- The outer half of an air-driven finger that curls over the patient's middle joint, by up to 48 degrees.
- Datum: x from the middle of the inner clip toward the fingertip, z up from the mid-plane of a steel strip.
- Strip: 12 x 0.2 mm, along the floor, its end turned up at x 46.9 to z 2.5. It takes the end thrust, 59 N.
- Clips surround the part from x -4 to 4 and from 38.4 to 46.4. Eight stiff rings at 4.3 pitch lie between them, 2.4 long on the crown and 3.2 low on the flanks. All bores are 15.2 wide, from z -0.1 to 12.6, with 4.5 shoulders.
- Rings and clips are threaded on from the inner end and must not come off the tip. Both clips are glued to the strip's underside, which must lie bare there.
- At the inner clip it joins the finger's knuckle half, made after it, as one airtight chamber.
- Air: 300 kPa, at most 320.
- 600 a year.

The top must stretch easily at 300 kPa while rings hold the girth, so the body is soft silicone, Shore A 30. It is compression moulded straight over the strip, whose turned-up end is then locked in a solid nose. That end can't take the thrust alone: 59 N on its 12 x 2.6 mm face is 1.9 MPa, and silicone so soft, with a modulus of about 1 MPa, would squeeze over it. So the strip must be primed for silicone wherever it is covered, to bond along its whole length.

Crown and sides are 1.4 mm under the rings and just thick enough between them to span the gaps, since silicone far from the strip resists the bend. The floor is 0.9 mm, because the strip backs it. Grooves seat the rings and clips, and between them the silicone stands out by 0.6 mm on the crown and 0.3 at the sides.

No ring supports the nose, so the chamber stops 1.2 mm inside the tip clip. Under that clip the crown thickens to 2.2 mm and the chamber tapers in over its last 2.5 mm. The nose stands 0.9 mm proud and stops the clip.

At the inner end the outer half of crown and sides is left off over 5 mm. The knuckle half is moulded over this lap, inside the clip, and the two cure together.

CAD program (CadQuery, mm):

```python
"""PIP actuator body 8."""

import cadquery as cq

WIDTH = 18  # over the feet of the rings
PITCH = 4.3
HOOP_L = 2.4
HOOP_T = 1.1
HOOP_CROWN = 1.3
GROOVE_EDGE = 0.2
FOOT_L = 3.2
FOOT_CORNER = 0.7
FLARE = (1.7, 7.8)  # between these heights its flanks widen to the feet
BAR_T, BAR_L = 1.6, 2  # the bar of a ring or clip under the strip, and the length to which a ring's narrows
STOP_H = 0.8
BODY_W, BODY_TOP, BODY_R, BODY_FOOT_R = 15.2, 12.6, 4.5, 1.5  # the silicone in the grooves, where the rings sit
LAND, SIDE_LAND = 0.6, 0.3  # the silicone between the rings stands out so far
CROWN_WALL, SIDE_WALL, FLOOR_WALL, CHAMBER_R = 1.4, 1.4, 0.9, (3, 0.8)  # Shore A 30; crown and sides are just thick enough not to balloon between the rings, and the strip backs the floor
NOSE_L, NOSE_PROUD = 4, 0.9
NOSE_ROWS = [(0, 0, 0), (0.35, 0.6, 0.4), (0.7, 2.2, 1.6), (1, 5.4, 4.2)]  # along it, and how far its sides and top draw in
CHAMBER_END = 1.2  # the chamber ends so far inside the tip clip, so that the nose can't balloon
END_CROWN, END_TAPER_L, END_TAPER_IN = 2.2, 2.5, 2  # under that clip the crown thickens and the chamber's end tapers, so that thick walls tie the nose to clip and strip
LAP_L, LAP_LOW = 5, 2  # the lap on which the two shots of a body cure together
STRIP_W, STRIP_T, STRIP_BEND = 12, 0.2, 1.2  # EN 1.4310 +C1500
HOOK_AHEAD, HOOK_TOP, HOOK_R = 0.5, 2.5, 1  # the strip's end is turned up inside the solid nose, so far ahead of the tip clip; it is low, so that the nose has little lever on its bend
FLOOR = STRIP_T / 2
RING_LOW = -FLOOR - BAR_T
RING_TOP = BODY_TOP + HOOP_CROWN
CLIP_L = 8


def arch(x, width, low, top, shoulder, foot=0):
    """A flat-floored section with round shoulders, across the actuator at x."""
    half = width / 2
    corners = [(half, low), (half, top), (-half, top), (-half, low)]
    section = cq.Wire.makePolygon([cq.Vector(x, y, z) for y, z in corners], close=True)
    section = section.fillet2D(shoulder, cq.Workplane(obj=section).vertices(">Z").vals())
    if foot:
        section = section.fillet2D(foot, cq.Workplane(obj=section).vertices("<Z").vals())
    return cq.Workplane("YZ").newObject([section]).toPending()


def body_section(x, grow=0):
    """The bore of a ring or clip, or that grown by so much all round."""
    return arch(x, BODY_W + 2 * grow, -FLOOR - grow, BODY_TOP + grow, BODY_R + grow, BODY_FOOT_R + grow)


def land_section(x):
    return arch(x, BODY_W + 2 * SIDE_LAND, -FLOOR - LAND, BODY_TOP + LAND, BODY_R + LAND, BODY_FOOT_R + LAND)


def chamber_section(x, inset=0, crown=CROWN_WALL):
    return arch(x, BODY_W - 2 * (SIDE_WALL + inset), FLOOR + FLOOR_WALL + inset, BODY_TOP - crown - inset, CHAMBER_R[0] - inset, CHAMBER_R[1])


def loft(sections, ruled=False):
    return cq.Workplane(obj=cq.Solid.makeLoft([section.val() for section in sections], ruled))


def row_of_rings(count, start):
    return [start + (i + 0.5) * PITCH for i in range(count)]


def block(x0, x1, y0, y1, z0, z1):
    return cq.Workplane("XY").box(x1 - x0, y1 - y0, z1 - z0, centered=False).translate((x0, y0, z0))


def hoop(bore_edge):
    """A ring without its feet, its lips and its round edges."""
    half = [(BAR_L / 2, RING_LOW), (FOOT_L / 2, RING_LOW + FOOT_CORNER + STOP_H / 2), (FOOT_L / 2, FLARE[0]), (HOOP_L / 2, FLARE[1]), (HOOP_L / 2, RING_TOP + 1)]
    flanks = (
        cq.Workplane("XZ", origin=(0, WIDTH, 0))
        .polyline(half + [(-x, z) for x, z in half[::-1]])
        .close()
        .extrude(2 * WIDTH)
    )
    band = (
        arch(-FOOT_L, BODY_W + 2 * HOOP_T, RING_LOW, RING_TOP, BODY_R + HOOP_CROWN)
        .extrude(2 * FOOT_L)
        .edges("|X")
        .edges("<Z")
        .chamfer(FOOT_CORNER)
        .cut(body_section(-FOOT_L).extrude(2 * FOOT_L))
        .intersect(flanks)
    )
    # the edges round both ends of the bore
    margin = 0.2
    bore = cq.selectors.BoxSelector(
        (-FOOT_L, -BODY_W / 2 - margin, -FLOOR - margin),
        (FOOT_L, BODY_W / 2 + margin, BODY_TOP + margin),
        boundingbox=True,
    )
    return band.edges(bore).edges("not |X").chamfer(bore_edge)


def hooked_strip(nose):
    hook = nose + HOOK_AHEAD
    heel = hook - STRIP_BEND
    leaf = block(-LAP_L, heel, -STRIP_W / 2, STRIP_W / 2, -FLOOR, FLOOR)
    bend = (
        cq.Workplane("YZ", origin=(heel, 0, 0))
        .rect(STRIP_W, STRIP_T)
        .revolve(90, (0, FLOOR + STRIP_BEND, 0), (-1, FLOOR + STRIP_BEND, 0))
    )
    end = arch(hook, STRIP_W, FLOOR + STRIP_BEND, HOOK_TOP, HOOK_R).extrude(STRIP_T)
    return leaf.union(bend).union(end)


def outer_chamber(rings, start):
    clip = rings * PITCH + CLIP_L / 2
    end = clip + CLIP_L - CHAMBER_END
    taper = loft([chamber_section(clip), chamber_section(end - END_TAPER_L, crown=END_CROWN), chamber_section(end, END_TAPER_IN, END_CROWN)], ruled=True)
    return chamber_section(start).extrude(clip - start).union(taper)


def lap(middle):
    """The outer half of crown and sides under the inner clip, where the second shot lies over the first"""
    sleeve = arch(middle - LAP_L / 2, BODY_W + 2 * SIDE_LAND, LAP_LOW, BODY_TOP + LAND, BODY_R + LAND).extrude(LAP_L)
    core = arch(middle - LAP_L, BODY_W - SIDE_WALL, 0, BODY_TOP - CROWN_WALL / 2, BODY_R - SIDE_WALL / 2).extrude(2 * LAP_L)
    return sleeve.cut(core)


def make_outer_segment(rings):
    """Its origin lies in the middle of the inner clip."""
    nose = rings * PITCH + 1.5 * CLIP_L
    segment = land_section(-LAP_L / 2).extrude(nose + LAP_L / 2)
    segment = segment.union(
        loft([arch(nose + NOSE_L * x, BODY_W + 2 * (NOSE_PROUD - side), RING_LOW + side / 6, BODY_TOP + NOSE_PROUD - top, BODY_R + NOSE_PROUD - side / 1.5, BODY_FOOT_R) for x, side, top in NOSE_ROWS])
    )
    groove = ring_groove()
    for x in row_of_rings(rings, CLIP_L / 2):
        segment = segment.cut(groove.translate((x, 0, 0)))
    return (
        segment.cut(clip_groove(-CLIP_L / 2))
        .cut(clip_groove(nose - CLIP_L))
        .cut(lap(0))
        .cut(outer_chamber(rings, -LAP_L))
        .cut(hooked_strip(nose))
    )


def ring_groove():
    """Under the strip its corners are square."""
    return hoop(GROOVE_EDGE).union(block(-FOOT_L / 2, FOOT_L / 2, -WIDTH / 2, WIDTH / 2, RING_LOW, -FLOOR))


def clip_groove(x):
    return body_section(x, 2 * LAND).extrude(CLIP_L).cut(body_section(x).extrude(CLIP_L))


result = make_outer_segment(8)
```
